This is the body of a two-wheeled suction pool cleaner, made 20,000 times a year, into which turbine, gears and steering are laid from above by hand. From the wheel axis at mid-width, each wheel's bearings (15 mm bore, 5 wide; 12 mm bore, 6 wide) start 115 and 138 mm out, kept by an M6 screw with an 8 x 35 mm shoulder; the rod of the 72 mm turbine (6.35 mm) lies 12.9 mm behind, a second such rod 12.6 mm ahead, two 6 mm pins 8.8 and 38.8 mm ahead, and the drive shafts 70 mm ahead; a 35 x 12.5 mm inlet comes up 10.3 mm ahead, the top cover meets the body 12 mm above, and the tyres stand 232 mm apart. It lives in sun and chlorinated water, with 0.3 bar of suction round the turbine, 10 mm stones passing it, and up to 3.2 N m on a jammed wheel.

Sun and pool water point to ASA, and the many seats to one injection moulding. The core forms the inside, the cavity the belly, and two side cores the outer faces with the axles.

Rods, pins and the drive shaft's ball bearings are laid in from above, so they get half-round saddles that open upward, in upright ribs. One 5.4 mm vent (x -53.9, y -80) is left out of its row, because it would cut the 3 mm rib under the drive shaft's inner bearing in two and take the front 4.7 mm of its saddle. The stub axles are part of the body, stepped to 14.85 and 11.85 mm so that the bearings slide on, and bored for the screw. The pocket for the screw's lock nut is 8.4 mm long: an ISO 7040 M6 nut is up to 8 mm high, and a pocket of 7.4 mm would be up to 0.6 mm too short for it.

The turbine sits in its own well, 58 mm wide, with its rear wall 43 mm from the turbine's axis so that stones pass. At 0.3 bar a side wall of 95 x 43 mm is pushed in with 0.03 x 95 x 43 = 123 N, so ribs tie it to its surroundings. A raised tongue on the rim locates and seals a cover. The shell is 2.5 mm thick, 2.8 mm at the sides, and tall screw bosses are hollowed from below to avoid sink marks.

CAD program (FreeCAD, mm):

```python
"""Chassis."""

import math
import FreeCAD as App
import Part
from FreeCAD import Vector

DRAFT = 0.6
WALL = 2.5
RIB = 2.0
GAP = 0.2  # between moulded pieces that slide or run
MODULE = 1.25
FACE = 8
PINION_Z, PINION_SHIFT, PINION_TIP = 10, 0.4, 0.85
IDLER_Z = 24
DRIVE_Z = 26
REDUCER_Z = 31
RING_Z = 122
PINION_R = MODULE * (PINION_Z / 2 + PINION_SHIFT + PINION_TIP)
SHAFT_Y = -MODULE * (RING_Z - PINION_Z) / 2
IDLER_2_Y = SHAFT_Y + MODULE * (DRIVE_Z + IDLER_Z) / 2
IDLER_1_Y = IDLER_2_Y + MODULE * IDLER_Z
MESH_PLAY = 0.15  # the play of bores and saddles opens these meshes again
TURBINE_Y = IDLER_1_Y + MODULE * ((IDLER_Z + PINION_Z) / 2 + PINION_SHIFT) - MESH_PLAY
SECOND_Y = TURBINE_Y - MODULE * (REDUCER_Z + PINION_Z) / 2 + MESH_PLAY
SECOND_ENTRY = 2.7  # the reduction rod comes down this far ahead and slides into mesh; the covers' wedges then fill the gap
TRAIN_X = 33  # where the turbine's pinions, the idlers and the drive gear begin
STACK_X = 34.2
ROD_D = 6.35
SADDLE_R = ROD_D / 2 + 0.05
SECOND_ROD = (30.5, 80.5)
PIN_D = 6
NECK_R = 8
WELL_X, WELL_R, WELL_WALL = 29, 43, 2.2  # the vanes clear the wall by 13.4 or more: what passes the inlet passes them
WELL_Y = (-39, TURBINE_Y + WELL_R)
INLET_W, INLET_Y = 35, (-16.5, -4)
WELL_SCREWS = [(0, -48), (-38, 44), (38, 44)]
SHAFT_D = 12
SEAT_PLAY = 0.15  # moulded shafts and axles slide into their bearings
SHAFT_R = SHAFT_D / 2 - GAP
BEARING_D = 24
SMALL_BEARING = (12, 15.8, 6)  # 6901: bore, inner ring, width
LARGE_BEARING = (15, 17.9, 5)  # 6802
RACE_W = 7
STUB_BEARINGS = (-56, -109)  # faces toward -x
PIVOT_X = 106
RACE_X = PIVOT_X - RACE_W / 2
HUB_IN = 11
END_FLOAT = 0.3  # behind the inner bearing, so that the bolt never preloads the pair
AXLE_END = 144
SHOULDER_D = 8
CAM_R = 40
CAM_X = 83
CAM_W = 6
THROW = 5
ROLLER_R = 5
ROLLER_X, ROLLER_Y = CAM_X + CAM_W / 2, TURBINE_Y - CAM_R - ROLLER_R
EYE_R, EYE_X = 13.8, (101.5, 110.2)
SLIDE_H = 6  # half height
DECK = SLIDE_H + GAP
BAR_X, BAR_Y, ABUTMENT_Y = 73, (-41.2, -38), -55
SWING_R, ABUTMENT_LEAD = SHAFT_R + 0.3, 1  # the abutments' hollow for the long shaft in reverse, and their lead-in for the caged springs
SPRING_D = 8
SPRING_XS = (ROLLER_X - 6, ROLLER_X + 6)
CAGE_Y, CAGE_T = ABUTMENT_Y - THROW - 0.4, 2.2  # lips that keep the springs in the slide until the abutments take them
ROD_PAD_X, SECOND_RIB_X, MAIN_RIB_X = 33.2, 77.3, 91.3
FRONT_SCREW_Y = -88.5  # a screw stands ahead of each outer shaft bearing, which the drive lifts
SLIDE_SCREWS = [(65, -49), (102.4, -19.5), (101, 25), (73.4, -27.8), (PIVOT_X - 0.5, FRONT_SCREW_Y)]
PIN_RIBS, SADDLE_Y = (-43.3, -67), (-52, 23)
RETAINER_SCREWS = [(-55, -24), (-55, SADDLE_Y[1]), (-104, -50.5), (-55, -50.5)]
LUG_SCREW = (STUB_BEARINGS[1] + SMALL_BEARING[2] / 2, FRONT_SCREW_Y)
SCREW_D, SCREW_L, PILOT_D, BOSS_D = 3.5, 13, 2.7, 7.4
SEAM, NOSE_Y = 12, 95
SIDE_X, SIDE_WALL = 114, 2.8
INNER_X, HUB_X = SIDE_X - SIDE_WALL, SIDE_X + 1
CHEEK_R = 96.8
CHIN_Z, CHIN_R, CHEEK_BLEND = -23, 30, 3
BELLY_Z = -45.5
BELLY = [(-NOSE_Y - 0.1, SEAM + 9), (-NOSE_Y + 0.4, CHIN_Z, CHIN_R), (-52, CHIN_Z, 8), (-34, BELLY_Z, 8)]
VENT_D, VENT_PITCH, VENT_X, VENTS = 5.4, 10.6, 38, 6
VENT_ROWS = (-87, -80, -73)
NUT_X, NUT_AF = 100.4, 10  # pocket of an ISO 7040 M6 lock nut, which is up to 8 mm high
FLOAT_X = 74
HOOK_XS = (-88, 88)
HOOK_W = 20
HOOK_Z = 4
LATCH_T, LATCH_GAP, LATCH_HALF = 2.4, 0.6, 19.4
LATCH_HINGE, LATCH_PIN, KNUCKLE_R, LOOP_W = (-61, -24.8), (3, 35), 3.8, 4
CARRIER_SCREWS = [(-55, 0), (55, 0)]
SIDES = (-1, 1)


def path(corners, at, inset=0.0):
    """A closed wire through corners (u, v) or (u, v, radius), moved to their left by inset; at(u, v) is the point in space."""
    points, count, runs = [Vector(c[0], c[1], 0) for c in corners], len(corners), []
    for k, corner in enumerate(points):
        a, b = (corner - points[k - 1]).normalize(), (points[(k + 1) % count] - corner).normalize()
        turn = math.atan2(a.cross(b).z, a.dot(b))
        point = corner + Vector(-a.y - b.y, a.x + b.x, 0) * (inset / (1 + a.dot(b)))
        radius = corners[k][2] - math.copysign(1, turn) * inset if len(corners[k]) > 2 else 0
        if radius < 0.1:
            runs.append([point])
            continue
        reach, rise = radius * math.tan(abs(turn) / 2), radius * (1 / math.cos(turn / 2) - 1)
        runs.append([point - a * reach, point + (b - a).normalize() * rise, point + b * reach])
    runs = [[at(p.x, p.y) for p in run] for run in runs]
    edges = []
    for k, run in enumerate(runs):
        if len(run) == 3:
            edges.append(Part.Arc(*run).toShape())
        edges.append(Part.LineSegment(run[-1], runs[(k + 1) % count][0]).toShape())
    return Part.Wire(edges)


def outline(corners, at, inset=0.0):
    """A face with rounded corners. They run anticlockwise where it has an inset."""
    return Part.Face(path(corners, at, inset))


def half_section(corners):
    """A face (radius, z) to revolve about z."""
    return outline(corners, lambda r, z: Vector(r, 0, z))


def both_sides(half):
    """The corners of one side, followed by their mirror image."""
    return half + [(-c[0], *c[1:]) for c in reversed(half)]


def box_corners(x0, x1, y0, y1, *radius):
    return [(x0, y0, *radius), (x1, y0, *radius), (x1, y1, *radius), (x0, y1, *radius)]


def turned(corners):
    return half_section(corners).revolve(Vector(0, 0, 0), Vector(0, 0, 1), 360)


def turned_x(corners, side=1):
    """A solid of revolution about the x axis, from corners (radius, x)."""
    return turned(corners).rotated(Vector(0, 0, 0), Vector(0, 1, 0), side * 90)


def across(corners, inset=0.0, x0=-SIDE_X - 6, x1=SIDE_X + 6):
    """A side profile (y, z) drawn along x."""
    return outline(corners, lambda y, z: Vector(x0, y, z), inset).extrude(Vector(x1 - x0, 0, 0))


def along_y(corners, inset=0.0, y0=-120, y1=120):
    """A front profile (x, z) drawn along y."""
    return outline(corners, lambda x, z: Vector(x, y0, z), inset).extrude(Vector(0, y1 - y0, 0))


def drafted(corners, z0, z1, inset=0.0, draft=DRAFT):
    """An upright prism that has these corners at z0 and narrows toward z1; a negative draft widens it."""
    lean = abs(z1 - z0) * math.tan(math.radians(draft))
    start = path(corners, lambda x, y: Vector(x, y, z0), inset)
    end = path(corners, lambda x, y: Vector(x, y, z1), inset + lean)
    return Part.makeLoft([start, end], True, True)


def saddle(radius, x0, x1, y, z=0.0):
    """A notch that is round below and flares above, for a rod that is laid in."""
    top, flare = z + 2 * radius + 5, radius + 0.3
    left, right = Vector(x0, y - radius, z), Vector(x0, y + radius, z)
    sides = Part.makePolygon([right, Vector(x0, y + flare, top), Vector(x0, y - flare, top), left])
    arc = Part.Arc(left, Vector(x0, y, z - radius), right).toShape()
    return Part.Face(Part.Wire([arc, *sides.Edges])).extrude(Vector(x1 - x0, 0, 0))


def mirrored(shape):
    """The same shape on the other side."""
    return shape.mirror(Vector(0, 0, 0), Vector(1, 0, 0))


def tub(inset=0.0):
    """The hull, running on past both sides."""
    return across(both_sides(BELLY), inset)


def chin(inset):
    """The hull's nose, carried on flat to the rear."""
    return across([*BELLY[:2], (0, CHIN_Z), (0, SEAM + 9)], inset)


def latch_bed(grow):
    """The channel in the nose in which the latch lies flush, grown by a wall."""
    half = LATCH_HALF + LATCH_GAP
    plan = box_corners(-half, half, -110, LATCH_HINGE[0] + KNUCKLE_R + 0.8)
    return drafted(plan, SEAM + 2, CHIN_Z - 1, -grow, -DRAFT).cut(chin(LATCH_T - 0.2 + grow))


def rib(x0, x1, y0, y1, top):
    return drafted(box_corners(x0, x1, y0, y1), top, BELLY_Z - 2, draft=-DRAFT)


def long_rib(x, y0, y1, top):
    return rib(x - RIB / 2, x + RIB / 2, y0, y1, top)


def cross_rib(y, x0, x1, top):
    return rib(x0, x1, y - RIB / 2, y + RIB / 2, top)


def well_plan():
    return box_corners(-WELL_X, WELL_X, *WELL_Y, 1)


def inlet_plan():
    return box_corners(-INLET_W / 2, INLET_W / 2, *INLET_Y, 4)


def inlet_seat():
    """The hole in the well's floor that takes the skirt carrier's nozzle."""
    return drafted(inlet_plan(), BELLY_Z + WALL + 1, BELLY_Z - 1, -1.9, -3)


def bosses():
    """Place and top of each screw boss."""
    return [(x, y, 0) for x, y in WELL_SCREWS + RETAINER_SCREWS] + [(x, y, DECK) for x, y in [LUG_SCREW, *SLIDE_SCREWS]]


def pilot():
    """The hole for a tapping screw, down from z = 0."""
    return turned([(0, 1 - SCREW_L), (PILOT_D / 2 - 0.05, 1 - SCREW_L), (PILOT_D / 2 + 0.06, -0.8), (SCREW_D / 2 + 0.1, 0), (0, 0)])


def boss_cores():
    """Each tall boss is hollowed from below, up to the floor of its pilot hole."""
    cores = [(x, y, top - SCREW_L - 1) for x, y, top in bosses() if y > FRONT_SCREW_Y]
    return [turned([(0, BELLY_Z - 3), (2.7, BELLY_Z - 3), (1.8, end), (0, end)]).translated(Vector(x, y, 0)) for x, y, end in cores]


def vents():
    rows = [(VENT_X + VENT_PITCH * (k + row % 2 / 2), y) for row, y in enumerate(VENT_ROWS) for k in range(VENTS - row % 2)]
    bearing_rib = STUB_BEARINGS[0] + 3  # no vent may cut the rib under the stub shaft's inner bearing
    return [Part.makeCylinder(VENT_D / 2, 24, Vector(side * x, y, CHIN_Z - 2)) for x, y in rows for side in SIDES if abs(side * x - bearing_rib) > VENT_D / 2 + 1.5]


def hook_windows():
    return [drafted(box_corners(x - HOOK_W / 2 - 0.5, x + HOOK_W / 2 + 0.5, NOSE_Y - 6, NOSE_Y + 4), HOOK_Z, CHIN_Z, draft=-1) for x in HOOK_XS]


def loop_slot():
    return saddle(LATCH_PIN[0] / 2 + 0.15, -LOOP_W / 2, LOOP_W / 2, *LATCH_HINGE)


def side_holes(side):
    """What passes through a side wall: the wheel bolt and the drive shaft."""
    start, swing, r, bore = INNER_X - 1.6, (THROW + 0.4) * (side > 0), PINION_R + 0.8, SHOULDER_D / 2 + 0.08
    holes = [turned_x([(0, start), (bore, start), (bore + 0.33, AXLE_END + 1), (0, AXLE_END + 1)], side)]
    return holes + [across(box_corners(SHAFT_Y - r, SHAFT_Y + r + swing, -r, r, r - 0.1), 0, *sorted((side * start, side * HUB_X)))]


def well_walls():
    """Turbine well with its sealing tongue, the ribs that hold its sides against the suction, and the float's pocket behind."""
    well = drafted(well_plan(), 0, BELLY_Z - 2, -WELL_WALL, -DRAFT).fuse(drafted(well_plan(), -1, 2, -1.1)).cut(drafted(well_plan(), 3, BELLY_Z - 3))
    rear, side, pocket, (boss_x, boss_y) = WELL_Y[1] + WELL_WALL / 2 - 0.2, WELL_X + 1, FLOAT_X + 1.4, WELL_SCREWS[2]
    ties = [cross_rib(y, PIN_RIBS[0], -side, -14) for y in ((IDLER_1_Y + IDLER_2_Y) / 2, TURBINE_Y - 10)]
    ties += [cross_rib(SADDLE_Y[1], side, side + 10, 0), cross_rib(boss_y, side, boss_x - 3, 0), cross_rib(boss_y, 3 - boss_x, -side, 0)]
    ties += [long_rib(0, WELL_SCREWS[0][1] + 3, WELL_Y[0] - 1, 0)]
    walls = [long_rib(x, rear - 0.5, NOSE_Y, 0) for x in (-pocket, pocket)] + [cross_rib(rear, *xs, 0) for xs in ((-pocket, -side), (side, pocket))]
    return [well, *ties, *walls]


def drive_ribs():
    """Saddles for the main rod, the idler pins and the stub shaft's bearings, and a cradle for the drive gear."""
    (front, back), width = SADDLE_Y, SMALL_BEARING[2]
    ribs = [long_rib(PIN_RIBS[0], front, back, 0), long_rib(PIN_RIBS[1], front, WELL_Y[1] + 1, 0)]
    ribs += [cross_rib(front, 1 - SIDE_X, PIN_RIBS[0] + 0.5, 0), cross_rib(back, PIN_RIBS[1], -WELL_X - 1, 0)]
    ribs += [rib(PIN_RIBS[0], -TRAIN_X - FACE - 0.4, TURBINE_Y - 4.8, TURBINE_Y + 5.6, 0)]  # the turbine's thrust pad
    ribs += [rib(x + 1.5, x + 4.5, -NOSE_Y, front, 0) for x in STUB_BEARINGS]
    ribs += [cross_rib(SHAFT_Y + 2, x + 2, x + width + 1.5, 2 - BEARING_D / 2) for x in STUB_BEARINGS]  # a shoulder behind each bearing
    return ribs + [long_rib(x, SHAFT_Y - 6, SHAFT_Y + 6, -4.5) for x in (-TRAIN_X - FACE - 2.8, HUB_IN - TRAIN_X - 0.9)]


def steering_ribs():
    """Spring abutments, guides and stops of the slide, and saddles for both rods."""
    wall, guide, bed = SIDE_X - 1, EYE_X[0] - 1.4, ABUTMENT_Y + 3
    springs = [long_rib(x, CAGE_Y - CAGE_T, y, top) for x in SPRING_XS for y, top in ((ABUTMENT_Y, DECK), (BAR_Y[0] - 1, -SPRING_D / 2 - 0.3))]
    guides = [long_rib(guide, SHAFT_Y - EYE_R - 1, bed, -9), long_rib(PIVOT_X - 0.5, -NOSE_Y, ABUTMENT_Y + 2, -EYE_R - GAP)]
    guides += [cross_rib(SHAFT_Y + THROW / 2, EYE_X[1] - 0.1, wall, -9.5), cross_rib(SLIDE_SCREWS[1][1], EYE_X[1] + 0.3, wall, DECK)]
    rails = [cross_rib(bed, BAR_X, guide + 0.6, -DECK), *(cross_rib(y, RACE_X, wall, -DECK) for y in (BAR_Y[0] - 4, SLIDE_SCREWS[1][1]))]
    stops = [cross_rib(SHAFT_Y - EYE_R - 1.2, guide - 0.5, wall, 3), long_rib(SECOND_RIB_X, BAR_Y[1] + THROW, SECOND_Y + 8, DECK)]
    saddles = [long_rib(MAIN_RIB_X, TURBINE_Y - 11, TURBINE_Y + 14, DECK), cross_rib(SLIDE_SCREWS[2][1], MAIN_RIB_X, wall, DECK - 2)]
    saddles += [rib(WELL_X + 1, ROD_PAD_X, SECOND_Y - SECOND_ENTRY - 5.5, SECOND_Y + 5.5, 0), cross_rib(SECOND_Y, WELL_X + 1, STACK_X - GAP, -ROD_D / 2 - 0.3)]
    keeper = long_rib(2 * ROLLER_X - SECOND_RIB_X, BAR_Y[1] + THROW + 0.5, ROLLER_Y + THROW + 3, 2)  # the roller pin runs between it and the opposite rib
    return [*springs, *guides, *rails, *stops, *saddles, keeper]


def nut_pockets():
    wall, flank = SIDE_X - 1, (NUT_AF + RIB) / 2 + 0.15
    pocket = [cross_rib(y, NUT_X, wall, DECK - 0.5) for y in (-flank, flank)] + [long_rib(NUT_X + 1.4, -flank, flank, -3.4), cross_rib(0, NUT_X + 1.4, wall, -5.8)]
    return pocket + [mirrored(r) for r in pocket]


def carrier_pilots():
    return [pilot().rotated(Vector(0, 0, 0), Vector(1, 0, 0), 180).translated(Vector(x, y, BELLY_Z)) for x, y in CARRIER_SCREWS]


def chassis_notches():
    span, entry = (SECOND_ROD[0] - GAP, SECOND_RIB_X + 2), SECOND_Y - SECOND_ENTRY - SADDLE_R
    notches = [saddle(NECK_R + 0.4, -WELL_X - 4, WELL_X + 4, TURBINE_Y), saddle(SADDLE_R, *span, SECOND_Y)]
    notches += [across([(entry + 0.05, -SADDLE_R), (SECOND_Y, -SADDLE_R), (SECOND_Y, DECK + 1), (entry - 0.1, DECK + 1)], 0, *span)]
    notches += [saddle(SADDLE_R, x - 3, x + 3, TURBINE_Y) for x in (*PIN_RIBS, MAIN_RIB_X)]
    notches += [saddle(PIN_D / 2 + 0.05, PIN_RIBS[1] - 2, PIN_RIBS[0] + 2, y) for y in (IDLER_1_Y, IDLER_2_Y)]
    notches += [saddle(BEARING_D / 2, x, x + SMALL_BEARING[2] + 0.05, SHAFT_Y) for x in STUB_BEARINGS]
    abutments, lead = (SPRING_XS[0] - RIB, SPRING_XS[1] + RIB), ABUTMENT_LEAD
    ramp = [(ABUTMENT_Y + lead / 2, DECK - 3 * lead), (ABUTMENT_Y + lead / 2, DECK), (ABUTMENT_Y - lead, DECK)]
    notches += [saddle(SWING_R, *abutments, SHAFT_Y + THROW), across(ramp, 0, *abutments)]
    return notches + [saddle(8.6, -TRAIN_X - FACE - 5, HUB_IN - TRAIN_X + 2, SHAFT_Y)]


def make_chassis():
    cheek_y, end_x = math.sqrt(CHEEK_R**2 - SEAM**2), SIDE_X + 1
    front, rear = Vector(-end_x, 0.3 - cheek_y, -SEAM), Vector(-end_x, cheek_y - 0.3, -SEAM)
    rim = Part.makePolygon([rear, Vector(-end_x, cheek_y, SEAM), Vector(-end_x, -cheek_y, SEAM), front])
    round_edge = Part.Arc(front, Vector(-end_x, 0, -CHEEK_R), rear).toShape()
    cheek_side = Part.Face(Part.Wire([*rim.Edges, round_edge]))

    # Stub axle with two bearing seats
    large, small, step = (LARGE_BEARING[0] - SEAT_PLAY) / 2, (SMALL_BEARING[0] - SEAT_PLAY) / 2, AXLE_END - SMALL_BEARING[2]
    stub = [(large + 1.3, SIDE_X - 1), (large + 1.3, HUB_X - END_FLOAT), (large, HUB_X - END_FLOAT), (large, HUB_X + 5), (large - 0.2, HUB_X + 5.6), (large - 0.4, step), (small, step), (small, AXLE_END - 0.8), (small - 0.4, AXLE_END - 0.3)]
    axles = [turned_x([(0, SIDE_X - 1), *stub, (0, AXLE_END - 0.3)], side) for side in SIDES]

    # Tub, blended into a round cheek at each end
    hull = tub().common(along_y(box_corners(1 - SIDE_X, SIDE_X - 1, BELLY_Z - 1, SEAM + 1)))
    cheek = along_y([(INNER_X - 0.9, SEAM + 1), (SIDE_X, SEAM + 1), (SIDE_X, -100), (INNER_X + 0.3, -100)])
    hull = hull.fuse([cheek, mirrored(cheek)]).removeSplitter()
    blend = []
    for e in hull.Edges:
        c = e.CenterOfMass
        if INNER_X - 1 < abs(c.x) < INNER_X and abs(c.y) < NOSE_Y + 1 and BELLY_Z - 1 < c.z < SEAM:
            blend.append(e)
    hull = hull.makeFillet(CHEEK_BLEND, blend)
    hull = hull.common(cheek_side.extrude(Vector(2 * end_x, 0, 0)))
    hull = hull.fuse(axles)
    room = tub(WALL).common(along_y(both_sides([(INNER_X - 0.5, BELLY_Z), (INNER_X + 0.15, SEAM + 2)])))
    hull = hull.cut([room.cut(latch_bed(WALL)), latch_bed(0)])
    hull = hull.cut(hook_windows() + side_holes(-1) + side_holes(1))

    # Loop for the latch pin
    y, z = LATCH_HINGE
    loop = across([(y - 3.7, z - 3.7, 3.6), (y + 3.7, z - 3.7, 3.6), (y + 3.9, z + 5), (y - 3.9, z + 5)], 0, -LOOP_W / 2, LOOP_W / 2)
    hull = hull.fuse(loop).cut(loop_slot())

    tops = bosses() + [(x, y, BELLY_Z + SCREW_L + 1) for x, y in CARRIER_SCREWS]
    posts = [turned([(0, BELLY_Z - 2), (BOSS_D / 2 + 0.5, BELLY_Z - 2), (BOSS_D / 2, top), (0, top)]).translated(Vector(x, y, 0)) for x, y, top in tops]
    pieces = well_walls() + drive_ribs() + steering_ribs() + nut_pockets() + posts
    works = pieces[0].multiFuse(pieces[1:]).removeSplitter()
    works = works.common(tub(WALL - 0.8))
    works = works.cut(chassis_notches())

    chassis = hull.fuse(works)
    pilots = [pilot().translated(Vector(*place)) for place in bosses()]
    chassis = chassis.cut([inlet_seat(), *boss_cores(), *vents(), *carrier_pilots(), *pilots])
    return chassis.removeSplitter()


result = make_chassis()
Part.show(result)
```
